Two legs on each side of a drone are tied together near the ground by a skid, and this is the length between and through them. From its middle, the legs stand at ±138 mm; each is 27 mm thick and has a cross bore of 18.2 mm, in which the skid is fixed. Further lengths carry on outside the legs, joined by an inner sleeve that can be turned to suit and enters 34 mm. On a stone, half the aircraft's weight, 88 N, may rest midway between the legs. Grass, mud and water are usual, and 400 pieces are needed a year.

Plain tube does this job, sawn to length, without holes or bends. An outside diameter of 18 mm leaves 0.1 mm of glue all round in the legs' bores.

With 88 N in the middle of a 276 mm span the bending is at most 88 x 276 / 4 = 6.1 N m. A wall of 0.8 mm gives a section modulus of 178 mm³, hence 34 N/mm², far below what 6061 bears. The tube can stay this thin and light, and still has a wall that takes some knocks.

It is 332 mm long. Each end stands 14.5 mm outside its leg, so the joint to the next length is clear of the leg and can be reached, while the sleeve inside runs back into the leg's bore and backs up the tube where it leaves the leg.

The part in CadQuery (millimetres):

```python
"""Skid middle. It runs along x from one end at x = 0, so its middle is at x = 166 and the legs stand at x = 28 and 304."""

import cadquery as cq

SKID_D = 18
SKID_WALL = 0.8
SKID_SEAM = 166
d = SKID_D
wall = SKID_WALL
length = 2 * SKID_SEAM

result = cq.Workplane("YZ").circle(d / 2).circle(d / 2 - wall).extrude(length)
```
